An oven's hot chamber stands on two folded steel legs in a sheet cabinet. Between each leg and the cabinet lies this part. It slows the heat, and is the track on which the leg slides home from the rear.

- Two cross rails carry it, 170 mm apart between centres. Their tops are 30 mm wide, of which 25 are flat.
- The leg's foot is 210 mm long, with a flat underside 26 mm wide, 3 mm above the rails.
- An M6 screw passes up through each rail into the foot, 13 mm from the flat's edge. The chamber is set 1 mm forward or back before they are tightened.
- Chamber and samples weigh about 60 kg (estimate), on four crossings of leg and rail.
- The chamber's wall reaches 200 °C; the foot is cooler.
- It mustn't shift as the leg slides over it.
- Needed: 2,000 a year.

This strip has to insulate and also bear a sliding load, which rules out felt or a soft plastic. G10, glass cloth in epoxy, conducts about 0.3 W/mK, against some 15 for stainless steel, and is hard and smooth. Resin of this kind is good for roughly 130 °C, so the foot's temperature has to be measured in a long run at 200 °C.

The strip is 3 mm thick, which fills the gap, and 26 mm wide, the flat of the foot. At each crossing about 590 mm² bear, after the screw's slot is taken off: 60 x 9.81 / (4 x 590) = 0.25 MPa, very little for this laminate.

At 200 mm long it spans both rails in one piece, so the leg meets no step between them, and 10 mm remain beyond each slot. The slots are 7.6 x 9.6 mm, longer in the sliding direction for the setting.

It is cut from flat sheet and glued to the rails, which keeps it in place as the leg passes.

The part in CadQuery (millimetres):

```python
"""Insulating pad. A runner, glued across both base rails, on which a leg slides home."""

import cadquery as cq

CORNER_R = 2
SLOT_TRAVEL = 2
CLEAR = {3: 3.4, 4: 4.5, 5: 5.5, 6: 6.6, 8: 9}  # clearance holes
PAD_W, PAD_L, PAD_T = 26, 200, 3
LEG_BOLTS = (-85, 85)

slot_w = CLEAR[6] + 1

pad = (
    cq.Workplane("XY")
    .box(PAD_W, PAD_L, PAD_T, centered=(True, True, False))
    .edges("|Z")
    .fillet(CORNER_R)
    .pushPoints([(0, y) for y in LEG_BOLTS])
    .slot2D(SLOT_TRAVEL + slot_w, slot_w, 90)
    .cutBlind(PAD_T)
)

result = pad
```
